Please design the cap that a wearer hits to stop the machine, often without looking. It sits in a pod on the waist belt.

Take the pod's outer face round the opening as z = 0, outward positive. The opening is 13.6 mm square with 2 mm corners, in a wall 1.5 mm thick; behind it is a space 20 mm square. Centred below is a sealed push switch. Its round stem is 3.5 mm across and ends at z = -0.9, and its body's top is at z = -4.4. It needs 5 N, opens its contact after 0.4 mm and bottoms at 1.2 mm.

The cap must not fall out, rattle off the stem, or hold the switch down through tolerances. A flat hand must be enough to trip it. Sweat and drizzle. One per product, 2,000 a year.

A flat hand can push the cap no further than the pod's face, so it has to stand proud by more than the 0.4 mm at which the contact opens. It stands 1.2 mm proud, the switch's full travel, so the contact opens in the first third.

The head is 13 mm square, 0.3 mm clear of the opening all round, with a chamfered top edge. A 16 mm square flange behind the wall keeps it captive, with 1.2 mm of overlap a side. The flange lies 0.4 mm below the wall, so tolerances cannot press the switch. Fully pressed, it still clears the switch's body by 0.1 mm.

Underneath is a 3.7 mm socket with three flats on a 3.42 mm circle. The stem crushes them slightly and grips without glue. The part is moulded in PC-ABS and parted at the flange, where the gate is hidden.

CAD program (OpenSCAD, mm):

```openscad
// Stop key. The contact opens in the first third of its travel; only then does a flat hand land on the pod.
//
// Here z = 0 is the belt's face, 13.5 mm below the pod's outer face; outward is positive.

$fn = 96;

KEY_EAR = 1.2;
KEY_FLOAT = 0.4;  // between the flange and the pod's wall, so that no tolerance holds the switch down
// three flats in the socket are crushed by the switch's stem
KEY_SOCKET = 3.7;
KEY_GRIP = 3.42;
KEY_SOCKET_DEPTH = 2;
STOP_SWITCH_HEIGHT = 7;
POD_BOSS = [23, 23, 13.5];
STOP_KEY = [13, 13];
STOP_TRAVEL = 1.2;
POD_WALL = 1.5;
POD_SEAT = 5.6;

KEY_CHAMFER = 0.4;
eps = 0.01;

// Rounded rectangle extruded from z0 to z1.
module pad(width, height, radius, z0, z1) {
    translate([0, 0, z0])
        linear_extrude(z1 - z0)
            offset(r = radius)
                square([width - 2 * radius, height - 2 * radius], center = true);
}

module stem_socket(stem_top) {
    translate([0, 0, stem_top - 2 * KEY_SOCKET_DEPTH])
        linear_extrude(2 * KEY_SOCKET_DEPTH)
            difference() {
                circle(d = KEY_SOCKET);
                for (angle = [0, 120, 240])
                    rotate(angle)
                        translate([KEY_GRIP / 2, -KEY_SOCKET / 2])
                            square([1, KEY_SOCKET]);
            }
}

seat = POD_BOSS[2] - POD_WALL - KEY_FLOAT;
top = POD_BOSS[2] + STOP_TRAVEL;

difference() {
    union() {
        hull() {
            pad(STOP_KEY[0], STOP_KEY[1], 1.8, seat - eps, top - KEY_CHAMFER);
            pad(STOP_KEY[0] - 2 * KEY_CHAMFER, STOP_KEY[1] - 2 * KEY_CHAMFER,
                1.8 - KEY_CHAMFER, seat - eps, top);
        }
        pad(STOP_KEY[0] + 3, STOP_KEY[1] + 3, 2, seat - KEY_EAR, seat);
    }
    stem_socket(POD_SEAT + STOP_SWITCH_HEIGHT);
}
```
